This piece carries a mower's plastic blade disc on its motor shaft at 2,850 rpm. Datum is the shaft's lower end, z upward. The shaft is 8 mm thick, with a flat 0.5 mm deep up to z = 22.9 and an M4 thread in its end. The disc is 3 mm thick, has a 14.1 mm bore and three 4.5 mm holes on a 28 mm circle, and its top face belongs at z = 2.6. The motor's housing begins at z = 24.9. The motor gives up to 0.5 N m either way, and a lost blade leaves 19 N out of balance. Owners unscrew the disc from below. Wet grass all round. 20,000 a year.

True running matters most, since every error shows at the blade tips. The hub is turned from 6061-T6 bar: the boss first, then seat, pilot and bore in one second chucking, so these three agree. A casting would need the same cuts.

A flange 38 mm across backs the disc, and a 14 mm pilot centres it. The flange is 6 mm thick, which gives the three M4 screws 5 mm of thread after passing the disc. The 19 mm boss rises to z = 23.9, 1 mm short of the motor's housing, for a long grip on the shaft.

An M4 set screw in the boss presses on the shaft's flat and takes the torque. The flat pushes back at the edge of the screw's tip, about 1.25 mm off the middle, with 0.5 N m / 1.25 mm = 400 N, which is little for an M4 thread. The hub ends level with the shaft, so a washer screwed to the shaft's end keeps it from dropping off.

The part in FreeCAD (millimetres):

```python
"""Blade hub; z = 0 lies 1.6 mm below the shaft's lower end."""

import math
import FreeCAD as App
import Part
from FreeCAD import Vector

DISC_Z = 1.2
DISC_T = 3
HUB_CIRCLE = 28
HUB_FLANGE = 10.2
HUB_TOP = 25.5
SET_SCREW_Z = 17
MOTOR_SHAFT = 8
SHAFT_END = DISC_Z + 0.4
UP = Vector(0, 0, 1)
LEFT = Vector(1, 0, 0)


def around(circle, count, first=0):
    return [(circle / 2 * math.cos(math.radians(first + 360 * k / count)), circle / 2 * math.sin(math.radians(first + 360 * k / count))) for k in range(count)]


def drill(mouth, d, depth, way=UP):
    return Part.makeCylinder(d / 2, depth, Vector(*mouth), way)


def turned(profile):
    """The (radius, z) profile, revolved."""
    points = [Vector(r, 0, z) for r, z in profile]
    face = Part.Face(Part.makePolygon(points + points[:1]))
    return face.revolve(Vector(0, 0, 0), UP, 360)


HUB_D, HUB_BOSS, HUB_PILOT = 38, 19, 14

seat, bore = DISC_Z + DISC_T, MOTOR_SHAFT / 2 + 0.01
hub = turned([(bore, SHAFT_END), (HUB_PILOT / 2 - 0.4, SHAFT_END), (HUB_PILOT / 2, SHAFT_END + 0.4), (HUB_PILOT / 2, seat), (HUB_D / 2, seat), (HUB_D / 2, HUB_FLANGE), (HUB_BOSS / 2, HUB_FLANGE),
              (HUB_BOSS / 2, HUB_TOP - 0.5), (HUB_BOSS / 2 - 0.5, HUB_TOP), (bore + 0.4, HUB_TOP), (bore, HUB_TOP - 0.4)])
hub = hub.cut([*[drill((x, y, 0), 4, HUB_FLANGE) for x, y in around(HUB_CIRCLE, 3, 60)], drill((0, 0, SET_SCREW_Z), 4, 12, LEFT)])

result = hub
Part.show(result)
```
